A phone clamp has two sliding jaws, geared together inside a flat box. This lid closes the box on the phone's side.

Measured forward from the box's back, and from its centre:
- The box is 53.4 × 31 mm, with its open edge at z = 9.2.
- Jaw slides and pinion end at z = 9.0, and must stay in mesh and free to move.
- Two 2.2 × 6.5 mm tapping screws come from behind at x = ±19. Their heads seat at z = 2, on a floor whose inside is at z = 3.5. Pockets there are 5.3 mm wide.
- A self-adhesive rubber pad, 47 × 24 × 1 mm with 4 mm corners, goes on the front. The phone's back must touch it at z = 11.7.
- The jaws' grip pads start at z = 11.1.
- A phone may be pushed in with 20 N.
- No screws visible from the front; 100,000 a year.

A plain two-plate mould in ABS is enough here.

The lid is 1.8 mm thick and ends at z = 11.0, just behind the grip pads. Its flat back is also the front guide of slides and pinion, with 0.2 mm of play. The rubber pad lies in a recess 0.3 mm deep, which places it in assembly and brings its face to z = 11.7.

Two 5 mm bosses run back 5.7 mm into the pockets and meet the box's floor at z = 3.5. The screws thus pull boss against floor and don't bend the lid. Their 1.7 mm holes end blind at z = 9.4, past the screws' tips at 8.5, so the front stays closed. The long front edges are rounded by 1 mm.

The part in OpenSCAD (millimetres):

```openscad
// Clamp cover.

$fn = 96;

DRAFT = 1.0;  // degrees on the lid's edges
BOSS_DRAFT = 2;
SMALL_PILOT = 1.7;
SMALL_BOSS = 4.6;
CLAMP_L = 53.4;
CLAMP_H = 31;
CLAMP_Z = 9.2;
LID_T = 1.8;
LID_ROUND = 1;
LID_SCREW_X = 19;
LID_SEAT_Z = 3.5;
PAD_RECESS = 0.3;
BACK_PAD = [47, 24, 4];  // length, height, corner radius

face = CLAMP_Z + LID_T;
eps = 0.01;

function lean(height, angle) = height * tan(angle);

// A section of the lid, width across at CLAMP_Z, that narrows from the height root to the face.
module section(width, root = CLAMP_Z) {
    low = width / 2 + lean(CLAMP_Z - root, DRAFT);
    high = width / 2 - lean(LID_T, DRAFT);
    polygon([[-low, root], [low, root], [high, face], [-high, face]]);
}

// The plate leans on all four sides; its two long top edges are rounded.
module plate() {
    intersection() {
        rotate([90, 0, 0])
            linear_extrude(CLAMP_H + 2, center = true)
                section(CLAMP_L);
        // starts below the plate, so that only the top corners are rounded
        rotate([90, 0, 90])
            linear_extrude(CLAMP_L + 2, center = true)
                offset(r = LID_ROUND) offset(delta = -LID_ROUND)
                    section(CLAMP_H, CLAMP_Z - 2 * LID_ROUND);
    }
}

module pad_recess() {
    r = BACK_PAD[2] + 0.2;
    translate([0, 0, face - PAD_RECESS])
        linear_extrude(PAD_RECESS + eps)
            offset(r = r)
                square([BACK_PAD[0] + 0.4 - 2 * r, BACK_PAD[1] + 0.4 - 2 * r], center = true);
}

// A round boss that narrows from the plate toward the screw seat.
module boss() {
    height = CLAMP_Z - LID_SEAT_Z;
    r = (SMALL_BOSS + 0.4) / 2;
    translate([0, 0, LID_SEAT_Z])
        cylinder(h = height + eps, r1 = r - lean(height, BOSS_DRAFT), r2 = r + lean(eps, BOSS_DRAFT));
}

// A blind pilot hole with a chamfer at its mouth.
module pilot(size = 0.3) {
    r = SMALL_PILOT / 2;
    translate([0, 0, LID_SEAT_Z - eps]) {
        cylinder(h = CLAMP_Z + 0.2 - LID_SEAT_Z + eps, r = r);
        cylinder(h = size + 0.1 + eps, r1 = r + size + eps, r2 = r - 0.1);
    }
}

difference() {
    union() {
        plate();
        for (x = [-LID_SCREW_X, LID_SCREW_X])
            translate([x, 0, 0]) boss();
    }
    pad_recess();
    for (x = [-LID_SCREW_X, LID_SCREW_X])
        translate([x, 0, 0]) pilot();
}
```
